Inside a servo drive, the solder side of the power board faces an earthed aluminium heat sink 9 mm away. The board carries 311 V DC, and about 385 V while the motor brakes. A barrier is needed in case a long pin, a wire end or a loose scrap bridges the gap.

Positions are (height, depth) from the bottom front edge of the drive.

- Area to guard: the rear part of the board, heights 5 to 159, back to depth 149.5.
- The sink is flat from depth 79 rearward. In front of that is a raised seat for power devices, which must stay bare.
- Metal posts, 5.5 mm across flats, stand on the sink at (9.5, 88.5), (154, 88.5), (43, 144.5) and (122, 144.5). They must seat on bare metal.
- The barrier has to stay put for the drive's life on a warm sink.
- 20,000 a year.

A flat barrier on a flat face needs only a sheet. Self-adhesive polyester, 0.25 mm thick, withstands several kilovolts, far above the 385 V that the board reaches, and takes almost nothing from the 9 mm gap. A steel-rule die cuts it in one stroke.

The sheet covers heights 5 to 159 and depths 80 to 149.5. Its front edge therefore stays 1 mm behind the raised seat.

The posts are cleared by open notches, two at the front corners and two in the rear edge, each 10 mm wide. The notches keep the film at least 5 mm from each post's centre, or nearly 2 mm from the corners of its hexagon. A sheet stuck down slightly askew still leaves the posts on bare metal.

All corners have a 2 mm radius, so there is no sharp point to lift or start a tear.

The model, in CadQuery:

```python
"""Insulating sheet."""

import cadquery as cq

SEAT_Y = (31, 78)
BOARD_X = (5, 159)
POWER_L = 149.5
STACK_HOLES = [(9.5, 24.5), (72, 24.5), (120, 24.5), (9.5, 88.5), (154, 88.5)]
REAR_HOLES = [(43, 144.5), (122, 144.5)]
FOIL_T = 0.25


def foil_corners():
    """From the devices' seat to the board's rear edge, notched round four standoffs."""
    (x0, x1), front, step, rear = BOARD_X, SEAT_Y[1] + 2, STACK_HOLES[-1][1] + 5, REAR_HOLES[0][1] - 5
    line = [(x0, step), (x0 + 10, step), (x0 + 10, front), (x1 - 10, front), (x1 - 10, step), (x1, step), (x1, POWER_L)]
    for x, _ in REAR_HOLES[::-1]:
        line += [(x + 5, POWER_L), (x + 5, rear), (x - 5, rear), (x - 5, POWER_L)]
    return [*line, (x0, POWER_L)]


result = (
    cq.Workplane("XY")
    .polyline(foil_corners())
    .close()
    .extrude(FOIL_T)
    .edges("|Z")
    .fillet(2)
)
```
